Under each boom of a drone hang two lift motors, and each needs a seat. The datum is the motor's axis, y along the boom.

The motor is 147 mm across, with four M5 holes at x = ±13, y = ±20. Its base has air vents on a 51 mm radius, two of them at x = ±51, y = 0. Its cables come out upward at x = -15, at y = 48 on the front motors and y = -48 on the rear ones.

Above is the boom's plywood spine, 6 mm thick on x = 0, with two tabs, 16 mm long, pointing down at y = ±58. Two metal angles beside the spine share the motor's screws and take the thrust. A streamlined dome, 148 mm across, closes the top of the seat.

The motor pushes up with 450 N at most and turns with 22 N m. In hover it takes 4.2 kW, for 90 s at a take-off or landing. Its stator and winding weigh 1 kg. Rain gets in. Four per aircraft, 240 a year.

The thrust presses the motor up against the seat, and the angles lead it on. So a flat plate is enough: 3 mm 6061-T6, laser-cut and anodised black against the rain.

It is a 148 mm disc, flush with the dome above and covering the motor below. The motor's screws have 5.5 mm holes. At 22 N m each carries 22 / (4 x 0.0239 m) = 230 N sideways, little for an M5.

Two slots of 6.4 x 16.2 mm take the spine's tabs, which set the plate square to the boom. Four cable slots, 26 x 12 mm, lie at x = ±15, y = ±48. Any one motor uses one slot only, but with all four the same plate fits every place, whichever way round it is put in.

Two large openings, 76 x 32 mm at x = ±47, save weight and leave a rim of about 6 mm. They lie over two of the motor's vents but don't cool it, as the dome closes them above. The motor soaks up its heat instead: if a tenth of the 4.2 kW is lost, 90 s make 38 kJ, which warm 1 kg of stator and winding, at 0.45 kJ/kg K, by about 85 K. From 40 °C that is 125 °C, and common winding wire stands 155 °C.

The model, in FreeCAD:

```python
"""Motor plate."""

import FreeCAD as App
import Part
from FreeCAD import Vector

PLAY = 0.2
SPINE_T = 6
MOTOR_PLATE_D = 148
MOTOR_PLATE_T = 3
MOTOR_SCREWS = [(x, y) for x in (-13, 13) for y in (-20, 20)]
MOTOR_LEADS = (-15, 48)  # x and y of one cable slot; the other three mirror it

# the cutters stand proud of the plate on both sides
CUT_Z = -MOTOR_PLATE_T
CUT_H = 2 * MOTOR_PLATE_T


def spine_tabs(y):
    return [y - 58, y + 58]


def slot(x, y, length, width):
    """Cutter for a slot along y, centred on x, y."""
    r = width / 2
    h = length / 2 - r
    a = Vector(x + r, y - h, CUT_Z)
    b = Vector(x + r, y + h, CUT_Z)
    c = Vector(x - r, y + h, CUT_Z)
    d = Vector(x - r, y - h, CUT_Z)
    wire = Part.Wire([
        Part.LineSegment(a, b).toShape(),
        Part.Arc(b, Vector(x, y + h + r, CUT_Z), c).toShape(),
        Part.LineSegment(c, d).toShape(),
        Part.Arc(d, Vector(x, y - h - r, CUT_Z), a).toShape(),
    ])
    return Part.Face(wire).extrude(Vector(0, 0, CUT_H))


plate = Part.makeCylinder(MOTOR_PLATE_D / 2, MOTOR_PLATE_T, Vector(0, 0, -MOTOR_PLATE_T / 2))

cutters = [Part.makeCylinder(2.75, CUT_H, Vector(x, y, CUT_Z)) for x, y in MOTOR_SCREWS]

tab_x = SPINE_T + 2 * PLAY
tab_y = 16 + PLAY
for y in spine_tabs(0):
    cutters.append(Part.makeBox(tab_x, tab_y, CUT_H, Vector(-tab_x / 2, y - tab_y / 2, CUT_Z)))

for sx in (-1, 1):
    for sy in (-1, 1):
        cutters.append(slot(sx * MOTOR_LEADS[0], sy * MOTOR_LEADS[1], 26, 12))

for x in (-47, 47):
    cutters.append(slot(x, 0, 76, 32))

result = plate.cut(cutters)
Part.show(result)
```
